- The front roller of a robot vacuum cleaner; it also carries the magnet by which a sensor counts its turns.
- Datum: the roller's axis and the middle of its length.
- Runs on a fixed steel pin of 2.5 mm, 9 mm above the floor.
- Sits in a swivelling carrier whose opening is 23.6 mm wide. Round the axis 9.5 mm are free in the middle, narrowing to 8.1 mm at both ends.
- Magnet: a ring 10 mm outside, 4 mm bore, 5 mm long, glued in at one end, not standing out.
- Load: up to 40 N when the 3.3 kg robot is set down on its nose. Speed 0.24 m/s, about 250 rpm.
- Dust, hair, hard floors and rugs. No oiling.
- 30,000 a year.

With the pin 9 mm above the floor, the diameter is 18 mm. The carrier's opening narrows toward its ends, so the roller is a barrel that falls to 15 mm there. The shape also lets it swivel on its crown without scrubbing an edge. It is 22.5 mm long, with about 0.5 mm free at each end.

Nylon wears well and runs dry on a steel pin. At 40 N the hub sees 40 / (2.5 × 12.1) = 1.3 MPa as a mean over its length. The bore's taper puts the load near the middle at first: on some 3 mm that is 40 / (2.5 × 3) = 5.3 MPa, which nylon still bears for the moment of setting down.

A solid barrel would sink as it cools. I core it from both ends to a 2 mm web in the middle, which leaves a hub of 5.4 mm and a rim. The cores are 10.3 mm wide, so either end takes the magnet. The hub stops 5.2 mm short of the ends; the magnet rests on it and stays 0.2 mm inside.

The mould parts at the crown. The bore is 2.66 mm in the middle and opens slightly both ways.

The model, in FreeCAD:

```python
"""Caster roller."""

import math
import FreeCAD as App
import Part
from FreeCAD import Vector

SLIGHT = 0.6
ROLLER_D = 18
ROLLER_END = 15
ROLLER_LONG = 22.5
ROLLER_PIN = 2.5
MAGNET = (4, 10, 5)


def slope(angle):
    return math.tan(math.radians(angle))


def make_caster_roller():
    half, bore = ROLLER_LONG / 2, ROLLER_PIN / 2 + 0.08
    core, hub = (MAGNET[1] + 0.3) / 2, 5.4 / 2
    floor, hub_top = 1, half - MAGNET[2] - 0.2

    # cored from both ends; the magnet lies on the hub at one of them
    upper = [
        (ROLLER_END / 2, half),
        (core, half),
        (core - (half - floor) * slope(SLIGHT), floor),
        (hub + (hub_top - floor) * slope(SLIGHT), floor),
        (hub, hub_top),
        (bore + 0.12 * hub_top / half, hub_top),
    ]
    lower = [(x, -z) for x, z in reversed(upper)]
    outline = Part.makePolygon([Vector(x, 0, z) for x, z in upper + [(bore, 0)] + lower])
    crown = Part.Arc(
        Vector(ROLLER_END / 2, 0, -half),
        Vector(ROLLER_D / 2, 0, 0),
        Vector(ROLLER_END / 2, 0, half),
    ).toShape()
    profile = Part.Face(Part.Wire([crown] + outline.Edges))
    return profile.revolve(Vector(0, 0, 0), Vector(0, 0, 1), 360)


result = make_caster_roller()
Part.show(result)
```
